A milling spindle's tool-release cylinder floats behind the shaft. Under air it recoils and must hook onto the shaft, so that the release force bypasses the bearings. This part is the hook. Distances run rearward from the rear face of the 52 mm bearing nut.

- Fit the shaft's M35 × 1.5 thread, which ends at 14 mm, and lock the bearing nut.
- Keep the shaft's spanner flats, from 14 to 20 mm, free.
- Catch the cylinder's plate. It has a 41 mm bore and lies from 1.5 to 7 mm; it must travel 0.8 mm rearward before it is caught.
- Hold 5.0 kN rearward at standstill, 1 million times.
- Turn at 30,000 rpm without touching the plate or the 48 mm bore behind it.
- Allow tightening from the rear, with the plate already in place.
- 600 a year.

The collar has to turn freely inside the plate, yet stop it after 0.8 mm. That makes it a hub with a larger flange behind.

- **Hub:** 40 mm across, so it runs 0.5 mm clear in the 41 mm bore. It is 7.8 mm long: 7 mm to the plate's rear face plus 0.8 mm of travel.
- **Flange:** 46 mm across, which overlaps the plate by 2.5 mm all round and stays 1 mm clear of the 48 mm bore. Between the chamfers about 260 mm² bears, so 5,000 / 260 = 19 MPa.
- **Thread:** it runs through all 14 mm. Tightened against the bearing nut, the collar acts as its locknut, and it ends where the shaft's flats begin.
- **Spanner holes:** four in the rear face, the only side within reach once the plate is on.

It is turned from 42CrMo4. Thread and bearing face are cut in one chucking, so the collar pulls up square against the nut.

CAD program (CadQuery, mm):

```python
"""Catch collar. Locks the rear nut, and takes the cylinder's recoil so that the bearings carry no release force."""

import cadquery as cq

M35 = (35, 1.5)
EDGE = 0.3
SHAFT_END_AT = 398
RECOIL = 0.8
CATCH_AT = 384
NECK_AT = 391
CATCH_D = 46
CATCH_HUB_D = 40
CATCH_L = SHAFT_END_AT - CATCH_AT
CATCH_HUB_L = NECK_AT + RECOIL - CATCH_AT

# hub and collar
body = (
    cq.Workplane("XY")
    .circle(CATCH_HUB_D / 2)
    .extrude(CATCH_HUB_L)
    .faces("<Z")
    .edges()
    .chamfer(EDGE)
)
collar = (
    cq.Workplane("XY", origin=(0, 0, CATCH_HUB_L))
    .circle(CATCH_D / 2)
    .extrude(CATCH_L - CATCH_HUB_L)
    .edges("%CIRCLE")
    .chamfer(EDGE)
)
body = body.union(collar)

# bore
body = (
    body.faces(">Z")
    .workplane(origin=(0, 0, 0))
    .hole(M35[0])
    .edges("%CIRCLE")
    .edges(cq.selectors.RadiusNthSelector(0))
    .chamfer(0.5)
)

# spanner holes
result = (
    body.faces(">Z")
    .workplane(origin=(0, 0, 0))
    .polarArray(41 / 2, 0, 360, 4)
    .hole(2.5, 3.5)
)
```
